Cover for a pool cleaner's steering gears: the owner must see them turn. It floods and carries no suction. 30,000 a year.

Datum: turbine axis on the mid-plane; x toward the hose, z outward.
- Near half: oval rim 100 × 124, centred at x 6; from x −18 to 33 its edge is recessed 1.2 wide, 1.6 deep.
- Turbine housing: dowels 6 across, 1.4 high, on z 14.5 at (7, ±38.5), for 3.5 × 13 screws.
- Five 3 mm gear pins, free ends at z 41.3 needing support: (−13.9, 15.4), (−14.2, −5.3), (5.9, −10.2), (8.1, 10.4), (26, 0). Gears reach z 28.3, 32.6, 32.6, 28.7, 28.3.
- Junction flange: oval 41.4 × 85.4, x −40.5 to −38; body behind it 36.4 × 80.4.
- Threaded neck: flange 53.6 across, x 51 to 54; thread core 48.4; two keys 5 wide, x 48.5 to 51, out to y ±26.
- Crown gear: 41.6 across, turns up to x 50.4.

The hose pulls the neck with 150 N, half of it on this piece.

Clear, tough and stiff enough to hold gear pins: that is polycarbonate, injection moulded in a polished tool with a 2.5 mm wall and low ribs inside.

Five posts, 6.2 mm across, hang from the dome to 0.2 mm over each gear. Their blind holes narrow to 3.35 mm at the pins' ends, so the pins are steadied at both ends and the gears can't climb off.

Two larger posts sit on the housing's dowels. One socket is round, the other a short slot, so shrinkage doesn't strain the plastic. The pull of 75 N on two dowels is 38 N each.

At one end a collar closes round the junction, with a lip behind its flange. At the other a groove holds the neck's flange, and notches beside it take keys that stop the neck turning.

A tongue 1 mm thick and 1.5 mm high laps into the near half's rim. Small slots at the top and bottom of the seam let air out and water drain.

CAD program (build123d, mm):

```python
"""Far ball half."""

import functools
import math
from build123d import *

LEAN = 45
WALL, DRAFT, LEAST_DRAFT = 2.5, 1, 0.6
PLAY = 0.2  # between moulded pieces
REACH = 200  # of cuts that go right through
LAP_T, LAP_H = 1.1, 1.5  # of stepped seams
TUBE_V = 22
PLENUM_R = 18.2
JUNCTION_END = -38
SKIN_DRAFT = 3
HEAD_HOLE_D = 7.4
DOWEL_H = 1.4
RIB_T = 1.3
RIB_Z = 2
BALL_X, BALL_R, BALL_V = 6, 50, 62
EYE_R, EYE_Z, EYE_RIM, EYE_T = 25, 47, 1.2, 2.2  # round side boss with a raised rim
EYE_FLOOR = EYE_Z - EYE_RIM - EYE_T
BALL_RIBS, BALL_RIB_H = (42, 80, 116), 2.5
LAP_X = (-18, 33)
BALL_VENT_AT, BALL_VENT_SIZE = (31, 48), (10, 3, 2.4)  # from the ball's middle: air out at the top of the seam, water out at its bottom
COLLAR_X, COLLAR_R, COLLAR_T = -43.4, 21.4, 2.1  # round the junction's flange
THROAT_R, THROAT_END, THROAT_GROOVE = 29.5, 56.5, (51, 54)
BALL_SCREWS, BALL_POST_D, BALL_SEAT, BALL_SLOT = [(7, -38.5), (7, 38.5)], 11, 4, 0.6  # each half sits on two dowels of the housing, one in a slot
CASE_W = 14.5
DOWEL_D = 6
CLEAR_D = 3.8
PIN_SEAT = 3.35
PIN_END_PLAY = 0.8
SOCKET_POST_D = 6.2
END_PLAY = 0.2
GEAR_PIN_L = 28
GEAR_PIN_Z = 13.3
MODULE = 0.8
PINION = 11
WHEEL = 41
CROWN_MODULE = 1
CROWN_TEETH = 38
FACE, LEVEL, HUB_H = 3, 3.9, 3.5
CENTRES = MODULE * (PINION + WHEEL) / 2 - 0.1  # the play of the bores opens it again, to a contact ratio of 1.4
SEGMENT_AT = Vector(26, 0)  # from the rotor's axis
FIRST_AT = Vector(CENTRES, 0).rotate(Axis.Z, 132)
FOURTH_AT = SEGMENT_AT + Vector(CENTRES, 0).rotate(Axis.Z, 150)
THIRD_AT = FOURTH_AT + Vector(CENTRES, 0).rotate(Axis.Z, 264)
SECOND_AT = FIRST_AT + CENTRES * (THIRD_AT - FIRST_AT).normalized().rotate(Axis.Z, -math.degrees(math.acos((THIRD_AT - FIRST_AT).length / 2 / CENTRES)))
GEAR_AT = [FIRST_AT, SECOND_AT, THIRD_AT, FOURTH_AT, SEGMENT_AT]
CROWN_R = CROWN_MODULE * CROWN_TEETH / 2
CROWN_OUTER_R = 20.8
SEGMENT_Z = CROWN_R - 1.5
SEGMENT_H = 4.3
WHEEL_Z = [SEGMENT_Z + SEGMENT_H + k * LEVEL for k in (-1, 0, 2, 1, 0)]  # undersides of the five wheels
GEAR_H, TRANSFER_H = HUB_H + LEVEL + FACE, 2 * LEVEL + FACE
GEAR_Z = [WHEEL_Z[0], WHEEL_Z[1], *(z + FACE - GEAR_H for z in WHEEL_Z[2:4]), SEGMENT_Z]  # the gears' lower ends
GEAR_TOP = [z + h for z, h in zip(GEAR_Z, (GEAR_H, TRANSFER_H, GEAR_H, GEAR_H, SEGMENT_H + FACE + HUB_H))]
CLUTCH_X = 41.8
NECK_FLANGE_R = 26.8
NECK_KEY_R = 26
NECK_KEY_W = 5
THREAD_D = 50
THREAD_DEPTH = 0.95
THREAD_X = 63.5
RIGHT = (Align.MIN, Align.CENTER)


def tan(angle):
    return math.tan(math.radians(angle))


def lean(height, angle=LEAST_DRAFT):
    """How far a drafted wall leans over its height."""
    return abs(height) * tan(angle)


def turned(points):
    """The solid of revolution about z of a (radius, z) outline."""
    with BuildPart() as part:
        with BuildSketch(Plane.XZ):
            Polygon(*points, align=None)
        revolve(axis=Axis.Z)
    return part.part


def post(d, z0, z1, angle=LEAST_DRAFT):
    """A round post, d across at z0, that widens toward z1."""
    return turned([(0, z0), (d / 2, z0), (d / 2 + lean(z1 - z0, angle), z1), (0, z1)])


def slab(x0, x1, height=50):
    """All that lies between x0 and x1 above z = 0, drafted toward +z."""
    with BuildPart() as part:
        with BuildSketch(Plane.XZ):
            Polygon((x0, 0), (x1, 0), (x1 - lean(height), height), (x0 + lean(height), height), align=None)
        extrude(amount=REACH, both=True)
    return part.part


def oval(radius):
    """The junction's oval, across x: its ends have this radius, about y = ±22."""
    with BuildSketch() as sketch:
        SlotCenterToCenter(2 * TUBE_V, 2 * radius)
    return sketch.sketch


def rib(length):
    """A drafted rib along y that hangs from a shell's side."""
    with BuildPart() as part:
        with BuildSketch(Plane.XY.offset(RIB_Z)):
            Rectangle(RIB_T, length)
        extrude(amount=BALL_R, taper=-LEAST_DRAFT)
    return part.part


def screw_well(hole, seat, depth, start):
    """Room for a screw's head from seat outward, and its hole from start."""
    return turned([(0, start), (hole / 2, start), (hole / 2, seat), (HEAD_HOLE_D / 2, seat), (HEAD_HOLE_D / 2 + lean(depth), seat + depth), (0, seat + depth)])


@functools.cache
def dome(inset):
    """Half the ball above z = 0, smaller all round by inset."""
    with BuildPart() as part:
        Sphere(BALL_R - inset, arc_size1=0, align=None)
        scale(by=(1, (BALL_V - inset) / (BALL_R - inset), 1))
    return Pos(BALL_X, 0, 0) * part.part


def along_tubes(sketch, x0, x1):
    """A sketch across x, made solid above z = 0 between two drafted ends."""
    with BuildPart() as part:
        extrude(Plane.YZ * sketch, amount=REACH, both=True)
        add(slab(x0, x1), mode=Mode.INTERSECT)
    return part.part


def round_outline(radius):
    with BuildSketch() as sketch:
        Circle(radius)
    return sketch.sketch


@functools.cache
def ball_skin():
    with BuildPart() as ball:
        add(dome(0))
        add(post(2 * EYE_R, EYE_Z, EYE_R, 2 * DRAFT))
        split(bisect_by=Plane.XY.offset(EYE_Z), keep=Keep.BOTTOM)
        add(post(2 * (EYE_R - WALL), EYE_Z - EYE_RIM, BALL_R, 30), mode=Mode.SUBTRACT)
        add(along_tubes(oval(COLLAR_R + COLLAR_T), COLLAR_X, -BALL_R / 3))
        add(along_tubes(round_outline(THROAT_R), BALL_R / 2, THROAT_END))
        with Locations(*[(x, y, CASE_W + DOWEL_H + PLAY) for x, y in BALL_SCREWS]):
            add(screw_well(CLEAR_D, BALL_SEAT - DOWEL_H - PLAY, BALL_R, 0), mode=Mode.SUBTRACT)
    return ball.part


@functools.cache
def ball_room():
    """The inside of one half: its ribs and screw posts, the collar round the junction and the groove for the neck's flange."""
    with BuildPart() as ribs:
        for angle in BALL_RIBS:
            with Locations(*[Rot(0, 0, side * angle) * Pos(EYE_R + 2 + BALL_R / 2, 0) * Rot(0, 0, 90) for side in (1, -1)]):
                add(rib(BALL_R))
        add(dome(WALL + BALL_RIB_H), mode=Mode.SUBTRACT)
    with BuildPart() as room:
        add(dome(WALL))
        add(post(2 * (EYE_R - WALL), EYE_Z - WALL, EYE_R, 2 * DRAFT))
        split(bisect_by=Plane.XY.offset(EYE_FLOOR), keep=Keep.BOTTOM)
        add(ribs.part, mode=Mode.SUBTRACT)
        add(slab(JUNCTION_END, THROAT_GROOVE[0] - WALL), mode=Mode.INTERSECT)
        add(along_tubes(oval(COLLAR_R), JUNCTION_END - WALL - 2 * PLAY, -BALL_R / 3))
        add(along_tubes(oval(PLENUM_R + PLAY), COLLAR_X - 5, JUNCTION_END))
        add(along_tubes(round_outline(THROAT_R - WALL), BALL_R / 2, THROAT_GROOVE[0] - WALL))
        add(along_tubes(round_outline(CROWN_OUTER_R + 0.5), CLUTCH_X, THROAT_END))
        add(along_tubes(round_outline(THROAT_R - WALL), THROAT_GROOVE[0] - 3 * PLAY, THROAT_GROOVE[1] + lean(NECK_FLANGE_R)))
        add(along_tubes(round_outline(thread_radius(THROAT_GROOVE[1]) - THREAD_DEPTH + PLAY), THROAT_GROOVE[0] + 1, THROAT_END + 5))
        with BuildSketch():  # takes the neck's keys
            with Locations((THROAT_GROOVE[0] - 1, 0)):
                Rectangle(2 * WALL, 2 * (NECK_KEY_R + PLAY))
        extrude(amount=NECK_KEY_W / 2 + PLAY / 2)
        with BuildSketch():
            with Locations(*[(BALL_X + side * BALL_VENT_AT[0], side * BALL_VENT_AT[1]) for side in (1, -1)]):
                Rectangle(*BALL_VENT_SIZE[:2], rotation=LEAN)
        extrude(amount=BALL_VENT_SIZE[2] / 2, taper=SKIN_DRAFT)
        with Locations(*BALL_SCREWS):
            add(post(BALL_POST_D, CASE_W, BALL_R), mode=Mode.SUBTRACT)
        with BuildSketch(Plane.XY.offset(CASE_W)):
            with Locations(BALL_SCREWS[0]):
                Circle((DOWEL_D + PLAY) / 2)
            with Locations(BALL_SCREWS[1]):
                SlotCenterToCenter(BALL_SLOT, DOWEL_D + PLAY, rotation=90)
        extrude(amount=DOWEL_H + PLAY)
    return room.part


def lap(play):
    """The inner half of the ball's rim, which stands through the parting."""
    with BuildPart() as part:
        with BuildSketch():
            with Locations((BALL_X, 0)):
                Ellipse(BALL_R - WALL + LAP_T + play, BALL_V - WALL + LAP_T + play)
                Ellipse(BALL_R - WALL - 5 * play + 0.1, BALL_V - WALL - 5 * play + 0.1, mode=Mode.SUBTRACT)
            with Locations((LAP_X[0] - play, 0)):
                Rectangle(LAP_X[1] - LAP_X[0] + 2 * play, REACH, align=RIGHT, mode=Mode.INTERSECT)
        extrude(amount=-LAP_H - play)
    return part.part


def socket_post(d, z, hole, floor):
    """A post that hangs from the dome down to z, with a blind hole that narrows to its floor."""
    return turned([(hole / 2, z + 0.4), (hole / 2 + 0.4, z), (d / 2, z), (d / 2 + lean(BALL_R - z), BALL_R), (0, BALL_R), (0, floor), (hole / 2 - lean(floor - z), floor)])


@functools.cache
def far_ball_room():
    """The inside of the far half, round the posts that steady the outer ends of the pins."""
    end = GEAR_PIN_Z + GEAR_PIN_L
    with BuildPart() as room:
        add(ball_room())
        for at, z in zip(GEAR_AT, GEAR_TOP):
            with Locations(at):
                add(socket_post(SOCKET_POST_D, z + END_PLAY, PIN_SEAT + 2 * lean(end - z), end + PIN_END_PLAY), mode=Mode.SUBTRACT)
    return room.part


def thread_radius(x):
    """Of the crest of the neck's thread, which tapers with the nut's draft."""
    return THREAD_D / 2 - (x - THREAD_X) * tan(DRAFT)


with BuildPart() as half:
    add(ball_skin())
    add(far_ball_room(), mode=Mode.SUBTRACT)
    add(lap(0))

result = half.part
```
